Theatre staff steer a camera boom by this end of its grip, through a sterile sleeve. The sleeve fits a round end 25 mm across and 73 mm long, and needs a shoulder over 30 mm wide to stop on. Above that shoulder the piece joins a stainless tube, 30 mm outside with 1.5 mm walls. It takes 100 N in any direction at its free end and disinfectant several times a day, and any weight here has to be balanced by the boom. Production is 200 a year.

The piece is turned from 316L stainless steel. 303 turns better, but the sulphur that makes it do so also lets chlorine disinfectants pit it, and this piece is wiped several times a day. 316L stands the wiping much better. It turns more slowly, which matters little at 200 a year, and weighs the same. A polished, rounded nose lets the sleeve slide on without catching.

The shoulder is a 32 mm bead, 2 mm thick. It stands 1 mm proud of the tube and hides the joint. Above it a 26.85 mm spigot goes 25 mm into the tube's 27 mm bore, with room for adhesive.

Solid, the piece would weigh 0.4 kg at the boom's very end. A 21 mm hole, drilled 80 mm deep from the spigot, takes out more than half and leaves about 0.18 kg. The wall under the sleeve is still 2 mm: 100 N at the end bends it with 7.5 N m, or about 10 MPa. The hole stops short of the nose, so the end that is wiped stays closed.

The part in build123d (millimetres):

```python
"""Grip tip."""

import math
from functools import cache
from build123d import *

GRIP_D = 30
GRIP_WALL = 1.5
TIP_D = 25
TIP_L = 75
TIP_BEAD_D, TIP_BEAD_T = 32, 2
DOWN = (0, 0, -1)


def tan(angle):
    return math.tan(math.radians(angle))


def oblong(x0, x1, y0, y1, r=0):
    return [(x0, y0, r), (x1, y0, r), (x1, y1, r), (x0, y1, r)]


def corner(points, k, closed=True):
    """A corner, its radius, the directions into and out of it, and its turn to the left in degrees."""
    p = Vector(*points[k][:2])
    into = (p - Vector(*points[k - 1][:2])).normalized() if closed or k else None
    out = (Vector(*points[(k + 1) % len(points)][:2]) - p).normalized() if closed or k < len(points) - 1 else into
    into = out if into is None else into
    return p, points[k][2] if len(points[k]) > 2 else 0, into, out, math.degrees(math.atan2(into.cross(out).Z, into.dot(out)))


def rounded(points, closed=True):
    """The lines and arcs of an outline."""
    ends, edges = [], []
    for k in range(len(points)):
        p, r, into, out, turn = corner(points, k, closed)
        back = r * tan(abs(turn) / 2)
        ends.append((p - into * back, p + out * back, into))
    for k, (a, b, into) in enumerate(ends):
        if (b - a).length > 1e-6:
            edges.append(Edge.make_tangent_arc(a, into, b))
        if (closed or k < len(ends) - 1) and ((onward := ends[(k + 1) % len(ends)][0]) - b).length > 1e-6:
            edges.append(Edge.make_line(b, onward))
    return Wire(edges)


def outline(points, plane=Plane.XY):
    with BuildSketch(plane) as sketch:
        add(Face(rounded(points)))
    return sketch.sketch


def spun(points, about="z", mode=Mode.ADD):
    """Revolves a section of (radius, place along the axis) about z or y."""
    plane, axis = {"z": (Plane.XZ, Axis.Z), "y": (Plane.XY, Axis.Y)}[about]
    revolve(outline(points, plane), axis, mode=mode)


CUT = Mode.SUBTRACT


def drilled(spots, along, d, depth, blind=False, **work):
    """Rows of a hole table. depth: of the full diameter, or of the metal that a through hole passes."""
    return [dict(at=tuple(p), along=tuple(along), d=d, depth=depth, blind=blind, **work) for p in spots]


def drill(table):
    """Cuts the holes of a table; threads stand at their major diameter."""
    tools = []
    for h in table:
        r, where = h.get("ream", h["d"]) / 2, Plane(h["at"], z_dir=h["along"])
        mouth = h.get("tap", 2 * r) / 2
        section = [(0, -1), (mouth, -1)]
        if wide := h.get("countersink", 0) / 2:
            section = [(0, -1), (wide, -1), (wide, 0), (mouth, wide - mouth)]
        if h["blind"]:
            section += [(mouth, h["tap_depth"]), (r, h["tap_depth"])] if "tap" in h else []
            section += [(r, h["depth"]), (0, h["depth"] + r / tan(59))]
        else:
            section += [(mouth, h["depth"] + 0.5), (0, h["depth"] + 0.5)]
        tools.append(where.location * Solid.revolve(Face(Wire.make_polygon([(x, 0, z) for x, z in section])), 360, Axis.Z))
    add(tools, mode=CUT)


def turn(shape):
    """Revolves a turned piece: outside and inside are (diameter, z) with z rising, grooves (diameter, from, to)."""
    outside, inside = shape["outside"], shape.get("inside") or [(0, shape["outside"][0][1]), (0, shape["outside"][-1][1])]
    spun([(p[0] / 2, *p[1:]) for p in outside + inside[::-1]])
    for d, z0, z1 in shape.get("grooves", []):
        spun(oblong(d / 2, d / 2 + 10, z0, z1), mode=CUT)


def turned(shape, table=()):
    with BuildPart() as piece:
        turn(shape)
        if table:
            drill(table)
    return piece.part


TIP_SPIGOT = 25
TIP_SPIGOT_D = GRIP_D - 2 * GRIP_WALL - 0.15
GRIP_TIP = dict(outside=[(TIP_D - 16, -TIP_L), (TIP_D - 6, 2 - TIP_L), (TIP_D - 1.5, 5 - TIP_L), (TIP_D, 9 - TIP_L), (TIP_D, -TIP_BEAD_T), (TIP_BEAD_D - 1, -TIP_BEAD_T),
                         (TIP_BEAD_D, 0.5 - TIP_BEAD_T), (TIP_BEAD_D, -0.5), (TIP_BEAD_D - 1, 0), (TIP_SPIGOT_D, 0), (TIP_SPIGOT_D, TIP_SPIGOT - 1), (TIP_SPIGOT_D - 2, TIP_SPIGOT)])
GRIP_TIP_HOLES = drilled([(0, 0, TIP_SPIGOT)], DOWN, 21, 80, blind=True)


@cache
def make_grip_tip():  # of 316L, for the disinfectant; takes a sterile sleeve, which stops on the bead
    return turned(GRIP_TIP, GRIP_TIP_HOLES)


result = make_grip_tip()
```
